A push-pull link bends the elbow of a small robot arm. Its far end turns on a ball bearing that stands off from the elbow's cheek. Design the post between cheek and bearing.

- Cheek: flat, with a 3.4 mm hole.
- Bearing: 3 x 8 x 4 mm. Its near face is 12 mm from the cheek. The inner race is 4.75 mm across outside; the outer race turns and must not be touched.
- One M3 screw runs through bearing, post and cheek and clamps them with 1.8 kN.
- The link pushes and pulls sideways with up to 140 N at the bearing's middle, 14 mm from the cheek.
- The post must not rock on the cheek, or the screw will work loose.
- Yearly need: 500. Dry, indoors.

The sideways load tips the post with 140 x 0.014 = 2.0 N m, and only the screw's clamping holds its foot down. A wider foot resists more.

At 9 mm in diameter, with a 0.3 mm chamfer, and round the cheek's 3.4 mm hole, the foot starts to lift at 1,800 N x 1.22 mm = 2.2 N m. An 8 mm post would lift at 2.0 N m, which leaves no margin. Even at 9 mm the margin is small, so the screw's tightening torque matters: 0.2 x 1,800 N x 3 mm = 1.1 N m, set with a torque screwdriver.

The other end must press on the inner race alone. The last 3 mm taper to a nose of 4.7 mm, just inside the race's 4.75 mm. There the screw's force gives 1,800 / 9.8 = 184 MPa, which aluminium 6061-T6 bears with a yield strength of about 275 MPa. The close bore keeps the post central on the screw. Turning gives both ends square in one part 12 mm long.

CAD program (OpenSCAD, mm):

```openscad
// Lever post.

$fn = 96;

T = 2;
POST_BORE = 3.1;
EDGE = 0.3;  // chamfer round the foot
SPACER = 2;
LUG_TOP = 15;
F623 = [3, 10, 4, 11.5, 1];
ARM_OUT = 17.5;  // middle to the outside of an upper-arm plate
ARM_IN = ARM_OUT - T;
HEAD_IN = ARM_OUT + SPACER + F623[2] - F623[4] - T;
HEAD_OUT = HEAD_IN + T;
CRANK_Z = -ARM_IN - LUG_TOP;

// carries the link on the cheek; its nose bears on the inner race alone
POST_D = 9;
POST_NOSE = 4.7;
POST_L = -CRANK_Z + T + SPACER - HEAD_OUT;

eps = 0.01;

module post() {
    r = POST_D / 2;
    difference() {
        rotate_extrude()
            polygon([
                [0, 0],
                [r - EDGE, 0],
                [r, EDGE],
                [r, POST_L - 3],
                [POST_NOSE / 2, POST_L],
                [0, POST_L]
            ]);
        translate([0, 0, -eps])
            cylinder(d = POST_BORE, h = POST_L + 2 * eps);
    }
}

post();
```
